A drone rolls along a power line on two grooved wheels made of hollow cones. Inside each cone a fixed housing holds the axle's bearing and either a drive or a brake. One design must serve both; 80 are needed a year.

Datum: the wheel's centre, with z along the axle.

- Cone: its web ends at z = 8.5, and its hollow has a radius of 13.2 + z. It turns round the housing.
- Bearing: 28 mm outside, from z = 10 to 18, fixed on the axle; its outer ring must slide in. Behind it a nut on the axle, 21 mm across its corners, reaches z = 25.5.
- Drive or brake: 43 mm across, seated at z = 21, with three M2.5 on a 37 mm circle.
- Earthing brush: 3 mm press fit at 18.5 mm radius.
- Cap: 44 mm spigot from z = 50 to 52.
- Bracket: face at z = 52, with two M3 at ±25 mm.
- Leads leave sideways between z = 45 and 52.
- Load: 325 N on the bearing, 3.4 N m from the drive.

Bearing, drive and cap must share one axis, so this is a turned part, in 6061.

The bearing's seat is bored to 28.02 mm, within H7, so the housing slides over a bearing already fixed on the axle. Its nose is 32 mm across and starts at z = 9.5, 1 mm off the turning web. Behind it the body widens to 56 mm, with a 3 mm chamfer that follows the cone and stays about 4 mm from it.

A 3 mm wall between bearing and drive takes the three screws and the brush. The 43 mm bore leaves 6.5 mm of body, enough for two M3 threads from the bracket's side. The mouth opens to 44 mm for the cap, which centres the housing.

A slot 4.8 mm wide runs out through the open end, so leads with their connectors' pins already fitted can be laid in from that end.

The part in OpenSCAD (millimetres):

```openscad
// Wheel housing. Lies inside a cone and holds a bearing, with the drive or the brake behind it

$fn = 96;

INCH = 25.4;
PITCH = 0.5;  // M3
CLEAR = 2.9;  // M2.5
DOWEL_SEAT = 2.98;
BEARING_Z = 10;
BEARING_W = 8;
BEARING_SEAT = 28.02;
HOUSING_D = 56;
HOUSING_BORE = 43;
HOUSING_WALL_Z = 21;
HOUSING_PCD = 37;
HOUSING_SCREW = 25;
HOUSING_NOSE = 9.5;
HOUSING_HUB = 32;
HOUSING_NECK = 25;
HOUSING_MOUTH = 44;
HOUSING_SLOT = [3 / 16 * INCH, 45];  // width, floor z
CAP_Z = 50;
BRACKET_X = 52;
BEARING_TOP = BEARING_Z + BEARING_W;
eps = 0.01;

// Hole through the wall behind the bearing
module wall_hole(d) {
    translate([HOUSING_PCD / 2, 0, BEARING_TOP - eps])
        cylinder(d = d, h = HOUSING_WALL_Z - BEARING_TOP + 2 * eps);
}

// Hole that goes down from the origin
module hole(d, depth) {
    translate([0, 0, -depth])
        cylinder(d = d, h = depth + eps);
}

// Blind metric thread, with the tap drill's hole two pitches deeper
module tapped(d, depth, pitch) {
    hole(d, depth);
    hole(d - pitch, depth + 2 * pitch);
}

module body() {
    nose = HOUSING_NOSE;
    r = HOUSING_D / 2;
    seat = BEARING_SEAT / 2;
    mouth = HOUSING_MOUTH / 2;

    rotate_extrude($fn = 192)
        polygon([
            [seat + 0.5, nose],
            [HOUSING_HUB / 2, nose],
            [HOUSING_HUB / 2, BEARING_TOP],
            [r - 3, BEARING_TOP],
            [r, BEARING_TOP + 3],
            [r, BRACKET_X],
            [mouth + 0.3, BRACKET_X],
            [mouth, BRACKET_X - 0.3],
            [mouth, CAP_Z],
            [HOUSING_BORE / 2, CAP_Z],
            [HOUSING_BORE / 2, HOUSING_WALL_Z],
            [HOUSING_NECK / 2, HOUSING_WALL_Z],
            [HOUSING_NECK / 2, BEARING_TOP],
            [seat, BEARING_TOP],
            [seat, nose + 0.5]
        ]);
}

difference() {
    body();

    // Unit screws
    for (a = [60, 180, 300])
        rotate([0, 0, a])
            wall_hole(CLEAR);

    // Dowel
    wall_hole(DOWEL_SEAT);

    // Housing screws
    for (s = [1, -1])
        translate([0, s * HOUSING_SCREW, BRACKET_X])
            tapped(3, 8.5, PITCH);

    // Slot in the rim
    translate([0, -HOUSING_SLOT[0] / 2, HOUSING_SLOT[1]])
        cube([HOUSING_D / 2 + 1, HOUSING_SLOT[0], BRACKET_X - HOUSING_SLOT[1] + eps]);
}
```
